For safety, a motor's aluminium frame must be earthed through its power plug before the phases connect, and stay earthed until they have parted. Design the contact that does it; we need 100,000 a year.

Put zero on the frame's outer side, under the middle of the tab. The plug takes a 1.2 x 0.6 mm tab. The phase tabs end 7 mm above zero, and the plug has room for a tab up to 9 mm. A plastic base 3 mm thick is moulded round the tab's foot.

The frame offers an M3 thread 5.9 mm rearward and 4.6 mm sideways, away from the phases. A toothed washer, 6 mm across, lies there in a bare, spot-faced seat with its top level with zero. The base is cut away round the screw. The joint must not depend on solder and must survive vibration and damp.

The screw can clamp the contact directly, so I make tab and eye from one piece of 0.6 mm brass C260, tinned against damp. There is no lead and no solder to fail. Tin guards the brass but not the bare aluminium under the washer, so screw, eye and washer are varnished over once the earth bond has been tested.

The tab ends 8.5 mm above zero. That is 1.5 mm beyond the phases, so it makes first and breaks last.

The strip lies flat on the frame, since it needs no insulation from it. From the tab it runs a short way rearward, then slants to the eye. The eye is 6 mm across, the same as the washer, with a 3.2 mm hole for the M3. The metal beside the hole is 1.4 mm wide on each side, so the path is never narrower than the 1.2 mm strip.

Only one bend is needed, at 0.6 mm inside radius. The tip is chamfered 0.3 mm to lead into the socket.

CAD program (CadQuery, mm):

```python
"""Earth contact."""

import math

import cadquery as cq

SIDE = 60
HALF = SIDE / 2
POWER_BASE = (19, 28, 3)
TAB = (1.2, 0.6)
TAB_BEND = 0.6
TAB_POINT = 0.3
POWER_PITCH = 3.6
EARTH_TAB_H = 5.5  # the earth makes first and breaks last
EARTH_AT = (-5.9, 10)
EARTH_EYE = (6, 3.2)
EARTH_TAB = (0, 1.5 * POWER_PITCH)

EARTH_EYE_AT = (EARTH_AT[0] - EARTH_TAB[0], EARTH_AT[1] - EARTH_TAB[1])


def earth_plan(tab_end):
    width = TAB[0]
    knee = (-2.6, 0)
    dx, dy = EARTH_EYE_AT[0] - knee[0], EARTH_EYE_AT[1] - knee[1]
    arm = (
        cq.Workplane("XY")
        .center(knee[0] + dx / 2, knee[1] + dy / 2)
        .slot2D(math.hypot(dx, dy) + width, width, math.degrees(math.atan2(dy, dx)))
        .extrude(HALF, both=True)
    )
    eye = cq.Workplane("XY").center(*EARTH_EYE_AT).circle(EARTH_EYE[0] / 2).extrude(HALF, both=True)
    hole = cq.Workplane("XY").center(*EARTH_EYE_AT).circle(EARTH_EYE[1] / 2).extrude(HALF, both=True)
    return (
        cq.Workplane("XY")
        .center((tab_end + knee[0]) / 2, 0)
        .rect(tab_end - knee[0], width)
        .extrude(HALF, both=True)
        .union(arm)
        .union(eye)
        .cut(hole)
    )


# One strip from the tab to an eye that is screwed to the frame: the earth has no lead and no solder
t, top = TAB[1], POWER_BASE[2] + EARTH_TAB_H
outer_bend = TAB_BEND + t

result = (
    cq.Workplane("XZ")
    .moveTo(t / 2, top)
    .lineTo(-t / 2, top)
    .lineTo(-t / 2, t + TAB_BEND)
    .tangentArcPoint((-t / 2 - TAB_BEND, t), relative=False)
    .lineTo(-HALF, t)
    .lineTo(-HALF, 0)
    .lineTo(t / 2 - outer_bend, 0)
    .tangentArcPoint((t / 2, outer_bend), relative=False)
    .close()
    .extrude(HALF, both=True)
    .intersect(earth_plan(t))
    .faces(">Z")
    .edges("|X")
    .chamfer(TAB_POINT)
)
```
